On top of a folding arm's elbow sit a valve bank and an electrical enclosure under a sheet hood. Design the deck that carries them and ties the elbow's four upright plates together. From its centre, x along the arm and y across:

- The plates, 25 mm thick, stand at y = 207 to 232 and 338 to 363 mm on each side; their level top edges run to x = ±235.
- Valve bank, 24 kg: M10 screws at x = ±45, y = −275 and −45.
- Enclosure: M6 screws at x = ±160, y = 145 and 255.
- Hoses drop at x = ±150, through rubber grommets made for slots 220 × 44 mm, long side across.
- The hood is 384 mm wide inside and 660 mm long, and its end walls stop 1 mm above the deck. Its M6 × 16 side screws sit at y = ±260, 7.5 mm below the deck's top.

Yearly need: 40. Rain and wash water must run off.

The outer pair of upright plates has nothing else welded between it and the inner pair, so the deck reaches right across all four: 726 mm, flush with the outermost faces. Along the arm it is 382 mm, and the hood's sides lap its edges, so water runs down outside the joint there. The hood is 384 mm inside, so a deck of 384 mm would leave no play to slip it on; 382 mm gives 1 mm on each side. At the hood's ends the deck reaches 33 mm beyond the end walls, and wash water can run in through the 1 mm gap under them; close it with a bead of sealant once the hood is on.

I laser cut it from 15 mm S355. The weight on it is small. The thickness comes from the threads: M10 and M6 screws hold straight in the plate, and the hood's M6 screws go into its edge, at mid thickness, with 4.5 mm of steel above and below the thread, in a hole 18 mm deep.

The two hose slots are 220 × 44 mm at 150 mm from the centre. That leaves 19 mm of plate outside each, and they end at y = ±110, well inside the upright plates, so no weld is interrupted. The edge holes are drilled after cutting, and so are the threaded holes in the face: an M6 thread needs a 5 mm core, too small for a clean laser cut in 15 mm plate. So the laser cuts only the outline and the two slots. The model below has all threaded holes at their core, 8.5 mm for M10 and 5 mm for M6; at the full 10 and 6 mm no steel would be left to tap.

CAD program (CadQuery, mm):

```python
"""Elbow deck."""

import cadquery as cq

PLATE, THIN_PLATE = 25, 15
BUSH_LIP = 2.5
LINK_T = 100
LINK_Y = 285
ELBOW_DECK = 382  # the hood is 384 inside, and slips over it
CHEEK_OUT = LINK_Y + LINK_T / 2 + BUSH_LIP + 0.5
BANK_SECTION = 50
ARM_BANK_AT = (0, -260)
ARM_BANK_SECTIONS = 3
CASE_AT = (0, 200)
ELBOW_WAY = (220, 44)
ELBOW_WAYS = [(-150, 0), (150, 0)]


def plus(a, b):
    return a[0] + b[0], a[1] + b[1]


def around(centres, pattern):
    return [plus(c, p) for c in centres for p in pattern]


BOX_SCREWS_Y = (-260, 260)
CASE_FEET = [(x, y) for x in (-160, 160) for y in (-55, 55)]


def bank_screws(sections):
    return [(x, y) for x in (-45, 45) for y in (-15, BANK_SECTION * (sections + 1) + 15)]


deck = (
    cq.Workplane("XY")
    .box(ELBOW_DECK, 2 * (CHEEK_OUT + PLATE), THIN_PLATE, centered=(True, True, False))
    .faces(">Z")
    .workplane(origin=(0, 0, 0))
    .pushPoints(ELBOW_WAYS)
    .slot2D(*ELBOW_WAY, angle=90)
    .cutThruAll()
    # Threaded holes are drawn at their core, 8.5 for M10 and 5 for M6: drilled after cutting, then tapped.
    .pushPoints(around([ARM_BANK_AT], bank_screws(ARM_BANK_SECTIONS)))
    .hole(8.5)
    .pushPoints(around([CASE_AT], CASE_FEET))
    .hole(5)
)
for side in (">X", "<X"):
    deck = (
        deck.faces(side)
        .workplane(origin=(0, 0, THIN_PLATE / 2))
        .pushPoints([(y, 0) for y in BOX_SCREWS_Y])
        .hole(5, 18)
    )

result = deck
```
